We need ten tyres a year for a 720 g rover that drives in dry, fine sand. There is no money for a mould, and two tyres together may take only a small share of that weight.

The axle must run 72.5 mm above the ground. The tyre is glued on a barrel of 47 mm diameter that carries eight round lobes of 3.5 mm radius, centred on its surface, with 1.7 mm fillets at their roots. From the wheel's inner face, a disc 58 mm across takes up the first 0.9 mm and the barrel goes on to 30 mm. The disc has to lie flush. Each wheel gets up to 0.8 N m, and 30 N in a landing.

Solid rubber would weigh about 450 g a tyre, so I use closed-cell sponge. Its closed cells don't fill with sand, and it can be routed from a slab without a mould.

The outside is 145 mm, to give the axle its height, and the width of 30 mm covers the barrel. For grip there are twelve lugs, 22.5 mm long and 5 mm high, with gaps of about 13 mm at the root. The lugs' roots have 1.7 mm fillets, which calls for a thin cutter. Such a cutter can't reach through 30 mm, so half the depth is routed from each side.

The bore copies the lobed barrel. At 0.8 N m each lobe presses with about 4 N on 100 mm2, or 0.04 MPa, so the glue doesn't carry the torque alone. A recess 58.6 mm across and 0.9 mm deep takes the disc.

CAD program (CadQuery, mm):

```python
"""Tyre."""

import math

import cadquery as cq

WHEEL_R, WHEEL_W, LUGS, LUG_H, LUG_L = 72.5, 30, 12, 5, 22.5
LUG_ROOT_R = 1.7
DISC_D = 58
DISC_T = 0.91
RECESS_D = DISC_D + 0.6
RIM_D = 47
RIM_LOBES = 8
RIM_LOBE_R = 3.5


def fillet_roots(body, within):
    """Round the upright edges that lie nearer to the axis than the given radius."""
    return (
        body.edges("|Z")
        .filter(lambda e: math.hypot(e.Center().x, e.Center().y) < within)
        .fillet(LUG_ROOT_R)
    )


def spline():
    """The lobed seat of the tyre on its rim."""
    lobes = (
        cq.Workplane("XY")
        .polarArray(RIM_D / 2, 0, 360, RIM_LOBES)
        .circle(RIM_LOBE_R)
        .extrude(WHEEL_W)
    )
    seat = cq.Workplane("XY").circle(RIM_D / 2).extrude(WHEEL_W).union(lobes)
    return fillet_roots(seat, RIM_D / 2 + 0.01)


def tread():
    lugs = (
        cq.Workplane("XY")
        .polarArray(WHEEL_R - LUG_H, 0, 360, LUGS)
        .rect(4 * LUG_H, LUG_L)
        .extrude(WHEEL_W)
    )
    outline = (
        cq.Workplane("XY")
        .circle(WHEEL_R - LUG_H)
        .extrude(WHEEL_W)
        .union(lugs)
        .intersect(cq.Workplane("XY").circle(WHEEL_R).extrude(WHEEL_W))
    )
    return fillet_roots(outline, WHEEL_R - LUG_H / 2)


result = (
    tread()
    .cut(spline())
    .cut(cq.Workplane("XY").circle(RECESS_D / 2).extrude(DISC_T))
)
```
